Each finger of a gripper is driven by a rod that slides 15 mm along the finger's swivel axis and turns with it by up to 90°. From the top of a fixed plate, the rod's guide is an 8 mm bush reaching 12 mm down; the lifting plate is 10 mm thick, its top lies 28.5 mm down when open, and it has 6 mm bushes with 0.4 mm flanges, 9 mm across, on both faces. On top, the rod holds a 5 mm cross pin for a link whose bush starts 5.1 mm from the axis and whose middle is 7.5 mm off it; the pin sits 6.5 mm above the fixed plate when open, and the window above is 13.4 mm wide. The link pushes back with 350 N, leaning 10° from the axis when closed, square to the pin, and the rod must also be pulled down; 1,200 a year, indoors.

The rod must push, pull and turn freely in a plate that does not turn. I turn it from 303 stainless and mill two flats on its head.

The stem is 7.96 mm in the 8 mm guide and 28.1 mm long, from the head's underside to a shoulder on the upper bush flange. When open, the head rests on the guide bush and ends the travel.

Below the shoulder a 5.9 mm journal passes through the lifting plate. It is 0.15 mm longer than plate and flanges together, so a washer and M3 screw on its end can be tight while the rod still turns.

The head is 12 mm in diameter, 0.7 mm clear of the window on each side. Its flats are 10 mm apart, which leaves 0.1 mm beside the link's bush and a long seat for the pressed pin.

The link pushes 7.5 mm off the axis: 350 × 7.5 = 2,600 N mm. When closed, its lean also pushes the pin sideways with 350 × sin 10° = 61 N, 21.5 mm above the guide: 1,300 N mm, square to the first. Together they make 2,900 N mm, or 59 MPa in the stem, and 66 MPa with the direct push. 303 yields at 190 MPa or more, so the stem holds.

The model, in CadQuery:

```python
"""Push rod. Its pin is at the origin, along y. It slides in its guide and turns with the finger; a screw and washer on its end pull it back."""

import cadquery as cq

LEAD_IN = 0.3
PIN_D = 5
RUN = 0.04
BUSH_FLANGE_T = 0.4
PLAY = 0.1
TAIL_W = 5
PLATE_T = 13.5
LIFT_T = 10
GUIDE = (8, 12, 12)
STROKE = 15
HEAD_D, HEAD_BELOW, HEAD_ABOVE, HEAD_FLATS = 12, 6.5, 5, 7  # push rod
HEAD_CHAMFER = 1
ROD_BUSH = (6, 7.5, 9)
END_FLOAT = 0.15
ROD_TAP = (6.2, 7.2)
TAP_D, TAP_DRILL_D = 3, 2.5
STEM_L, JOURNAL_L = PLATE_T + STROKE - BUSH_FLANGE_T, LIFT_T + 2 * BUSH_FLANGE_T + END_FLOAT

shoulder, journal = -HEAD_BELOW - STEM_L, ROD_BUSH[0] - PLAY
end = shoulder - JOURNAL_L
journal_r, stem_r, head_r = journal / 2, (GUIDE[0] - RUN) / 2, HEAD_D / 2

rod = (
    cq.Workplane("XZ")
    .polyline([
        (0, end),
        (journal_r - LEAD_IN, end),
        (journal_r, end + LEAD_IN),
        (journal_r, shoulder),
        (stem_r - LEAD_IN, shoulder),
        (stem_r, shoulder + LEAD_IN),
        (stem_r, -HEAD_BELOW),
        (head_r, -HEAD_BELOW),
        (head_r, HEAD_ABOVE - HEAD_CHAMFER),
        (head_r - HEAD_CHAMFER, HEAD_ABOVE),
        (0, HEAD_ABOVE),
    ])
    .close()
    .revolve(360, (0, 0), (0, 1))
)

# flats on the head
flats = (
    cq.Workplane("XY", origin=(0, 0, -HEAD_FLATS))
    .pushPoints([(0, side * (TAIL_W + HEAD_D / 2)) for side in (-1, 1)])
    .box(HEAD_D, HEAD_D, 2 * HEAD_D, centered=(True, True, False))
)
rod = rod.cut(flats)

# pin bore with its lead-in
rod = (
    rod.copyWorkplane(cq.Workplane("ZX", origin=(0, TAIL_W, 0)))
    .cskHole(PIN_D, PIN_D + 2 * LEAD_IN, 90)
)

# blind tapped hole, with the drilled length under the thread
rod = (
    rod.copyWorkplane(cq.Workplane("YX", origin=(0, 0, end)))
    .cboreHole(TAP_DRILL_D, TAP_D, ROD_TAP[0], ROD_TAP[1])
)

result = rod
```
